- An end carrier with two wheels slides up and down on rails at its sides. This part ties the carrier plate to the two carriages of one rail.
- Axes: u from the plate's middle, height from the grid's rails, on which the wheels run, depth outwards from the plate's face.
- Plate edge at u 226.5. Four M5 threads at u 215, heights 240, 305, 375, 440.
- Carriages: 27 wide, centred on u 243 at heights 250 and 430. Mounting face at depth 8; four M3 threads each on a 20 x 20 square, only 3.5 deep.
- A plastic cover is held at depth 34, at u 217.5, heights 331 and 461.5.
- The other edge of the plate is a mirror image, with the cover held at the same heights.
- Each part sees 21 N m out of the plate's plane, or 117 N a carriage, and in braking 150 N along u, which acts at the grid's rails, height 0.
- 1,600 a year.

Plate and carriages offer faces 8 apart in depth, so the part is a step: a leg 20.5 wide on the plate, and a 9 mm flange that reaches over the carriages to u 257. The section is constant. At 1,600 x 0.27 = 432 m a year a simple aluminium extrusion saves milling that step on every bar. Each is sawn to 270 and drilled in a jig.

The flange is stiff for its load: 117 N at 16.5 from the leg gives 1.9 N m, about 3 MPa over a 45 mm carriage length. Braking loads it more: 150 N at height 0 can put 150 x 430 / 180 = 358 N along u on the lower carriage. The rail's ball tracks lie about 12.5 below the flange's middle, so this adds 4.5 N m, or about 7 MPa. At some 11 MPa in all, the aluminium flange is still lightly loaded. Its 9 mm also suits an M3 x 12 screw, which enters the carriage by 3 of its 3.5.

The bar is 17 deep at the leg, well below the cover. Two M4 holes would hold the cover's standoffs, but there are four, mirrored about the middle. The same bar then serves both edges of the carrier when turned round, and the crew can't pick a wrong hand.

The part in OpenSCAD (millimetres):

```openscad
// Guide bar. Reaches from an end carrier over the two guide carriages of one rail. x is u, y the height less 340 (the bar's middle), z the depth.

$fn = 96;
eps = 0.01;

END_OUT = 337.5;  // middle to carrier face
// ISO 273 clearance holes
CLEAR_3 = 3.4;
CLEAR_5 = 5.5;

function both(values) = [for (v = values, s = [-1, 1]) s * v];
function grid(xs, ys) = [for (x = xs, y = ys) [x, y]];

POST_X = 324;
POST_W = 20;
POST_OUT = POST_X + POST_W / 2;
RAIL_SEAT = 1.5;
BLOCK_H = 13;
BLOCK_HOLES = grid(both([10]), both([10]));
END_RAIL_U = 243;
END_BLOCKS = [250, 430];
END_HALF = 226.5;
GUIDE_BAR_L = 270;
GUIDE_BAR_H = 17;
GUIDE_BAR_IN = 206;
GUIDE_BAR_OUT = 257;
GUIDE_BAR_STEP = POST_OUT - RAIL_SEAT + BLOCK_H - END_OUT;
GUIDE_BAR_Z = (END_BLOCKS[0] + END_BLOCKS[1]) / 2;
GUIDE_BAR_BOLT_U = 215;
GUIDE_BAR_BOLTS = both([35, 100]);
VENT_PITCH = 43.5;
VENT_COLUMNS = [for (k = [-5:5]) VENT_PITCH * k];
POCKET_ROWS = [for (k = [0:3]) 331 + VENT_PITCH * k];

// Through holes at the points, from the top face at z = depth down to z = 0.
module drill(points, d, depth) {
    for (p = points)
        translate([p[0], p[1], -eps])
            cylinder(d = d, h = depth + 2 * eps);
}

module patch(x0, x1, y0, y1) {
    translate([x0, y0])
        square([x1 - x0, y1 - y0]);
}

module bar() {
    difference() {
        rotate([90, 0, 0])
            linear_extrude(height = GUIDE_BAR_L, center = true)
                union() {
                    patch(GUIDE_BAR_IN, END_HALF, 0, GUIDE_BAR_H);
                    patch(GUIDE_BAR_IN, GUIDE_BAR_OUT, GUIDE_BAR_STEP, GUIDE_BAR_H);
                }
        drill([for (z = GUIDE_BAR_BOLTS) [GUIDE_BAR_BOLT_U, z]], CLEAR_5, GUIDE_BAR_H);
        drill([for (z = END_BLOCKS, h = BLOCK_HOLES) [END_RAIL_U + h[0], z - GUIDE_BAR_Z + h[1]]], CLEAR_3, GUIDE_BAR_H);
        drill([for (z = both([POCKET_ROWS[0] - GUIDE_BAR_Z, POCKET_ROWS[3] - GUIDE_BAR_Z])) [VENT_COLUMNS[10], z]], 4, GUIDE_BAR_H);
    }
}

bar();
```
